We need the housing that joins a robot's drive wheel, its gearmotor and the sprung axle beam. Measure from the axle's axis, with z = 0 at the motor's flange and z running outward.

The motor has a pilot of 38.1 x 1.6 mm and four M4 screws on a 47.14 mm square. The axle runs in a 6805 bearing at z = 4 to 11 and a 6004 at z = 38 to 50. A 2 mm plate with the same screw square closes the end at z = 50.

The beam's face stands 29 mm ahead of the axis; its M5 screws come through at z = 8 and 22, 17 mm above and below the axis. A set screw in the axle at z = 15 must be reached from the rear. The robot's floor plate lies 32 mm above the axis, and the housing is the upper stop: leave 3 mm.

Worst load is 392 N upward at z = 77.5. Indoor use, 24 a year.

The overhung wheel decides this part. The outer bearing carries 392 × 70/36.5 = 752 N, so both seats must be stiff and in line. I mill it from 6061-T6 as a 58 mm square block, which meets the beam and leaves the 3 mm under the floor plate. Around the larger seat the wall is still 8 mm.

Both bearings go in from the outer end. The 6805 passes a 37.5 mm bore and stops on a 33 mm lip; the 6004 stops on a shoulder, and the end plate keeps it there. So both seats can be bored in one set-up. They are 0.02 mm under the rings' size, for a press fit.

The motor centres in a 38.2 mm recess, 2 mm deep. M4 threads at both ends are 10 mm deep, and the beam's M5 threads 12 mm. A 5.5 mm hole in the rear face lets a hex key reach the set screw.

The part in build123d (millimetres):

```python
"""Axle block."""

from functools import cache
from build123d import *

X, Y, Z = Vector(1, 0, 0), Vector(0, 1, 0), Vector(0, 0, 1)
CUT = Mode.SUBTRACT
THREAD_PITCH = {2.5: 0.45, 3: 0.5, 4: 0.7, 5: 0.8, 6: 1, 8: 1.25}
BEARINGS = {6004: (20, 27, 42, 12), 6805: (25, 28.8, 37, 7)}  # bore, inner ring, outside, width
LEAD_IN = 0.5
SEAT_FIT = 0.02
BLOCK_L = 50
BLOCK_W = 58
BLOCK_LIP = 33
BLOCK_BORE = 37.5
AXLE_BEARINGS = {6805: 4, 6004: BLOCK_L - BEARINGS[6004][3]}  # where each begins; the outer one locates the axle
BLOCK_SCREWS = [(x, y) for x in (-17, 17) for y in (8, 22)]
MOTOR_SQUARE = 47.14
MOTOR_PILOT = (38.1, 1.6)
PILOT_SEAT = (MOTOR_PILOT[0] + 0.1, 2)
AXLE_SET = 15


def at_height(points, z):
    return [(x, y, z) for x, y in points]


def square_of(a, b):
    return [(u * a / 2, v * b / 2) for u in (-1, 1) for v in (-1, 1)]


def rods(points, way, d, length, mode=Mode.ADD):
    """Cylinders that start at the points and run along way."""
    with Locations(*[Plane(Vector(p), z_dir=way) for p in points]):
        Cylinder(d / 2, length, align=(Align.CENTER, Align.CENTER, Align.MIN), mode=mode)


def holes(points, way, d, depth):
    rods(points, way, d, depth, CUT)


def tapped(points, way, d, depth):
    """Blind tapped holes: the thread, three pitches of core hole, and the drill's point."""
    core, deep = d - THREAD_PITCH[d], depth + 3 * THREAD_PITCH[d]
    holes(points, way, d, depth)
    holes(points, way, core, deep)
    with Locations(*[Plane(Vector(p) + way * deep, z_dir=way) for p in points]):
        Cone(core / 2, 0, 0.3 * core, align=(Align.CENTER, Align.CENTER, Align.MIN), mode=CUT)


def outline(corners):
    """A face through corners in space; a fourth number rounds that corner."""
    face = Face(Wire.make_polygon([Vector(c[:3]) for c in corners]))
    for c in corners:
        if len(c) > 3:
            face = face.fillet_2d(c[3], [min(face.vertices(), key=lambda v: (Vector(v) - Vector(c[:3])).length)])
    return face


def prism(axis, corners, span, mode=Mode.ADD):
    """An outline in the two other coordinates (a third number rounds a corner), extruded along x, y or z."""
    k = "xyz".index(axis)
    face = outline([(*c[:k], span[0], *c[k:]) for c in corners])
    extrude(face, span[1] - span[0], dir=(X, Y, Z)[k], mode=mode)


def rounded_box(w, h, r, u=0, v=0):
    return [(u + a * w / 2, v + b * h / 2, r) for a, b in ((-1, -1), (1, -1), (1, 1), (-1, 1))]


def turned(profile, mode=Mode.ADD):
    """A profile of (diameter, z), revolved about z."""
    revolve(outline([(d / 2, 0, z) for d, z in profile]), Axis.Z, mode=mode)


def block_seats():
    """For each bearing: its seat's diameter, and where it begins and ends."""
    return [(BEARINGS[size][2] - SEAT_FIT, z, z + BEARINGS[size][3]) for size, z in AXLE_BEARINGS.items()]


@cache
def make_axle_block():
    (inner, a, b), (outer, c, d) = block_seats()
    with BuildPart() as p:
        prism("z", rounded_box(BLOCK_W, BLOCK_W, 3), (0, BLOCK_L))
        turned([(0, 0), (BLOCK_LIP, 0), (BLOCK_LIP, a), (inner, a), (inner, b + 1), (BLOCK_BORE, b + 1), (BLOCK_BORE, c), (outer, c), (outer, d - LEAD_IN), (outer + 2 * LEAD_IN, d), (0, d)], CUT)
        holes([(0, 0, 0)], Z, *PILOT_SEAT)
        tapped(at_height(square_of(MOTOR_SQUARE, MOTOR_SQUARE), 0), Z, 4, 10)
        tapped(at_height(square_of(MOTOR_SQUARE, MOTOR_SQUARE), BLOCK_L), -Z, 4, 10)
        tapped([(x, BLOCK_W / 2, z) for x, z in BLOCK_SCREWS], -Y, 5, 12)
        holes([(0, -BLOCK_W / 2, AXLE_SET)], Y, 5.5, BLOCK_W / 2)  # way to the set screw
    return p.part


result = make_axle_block()
```
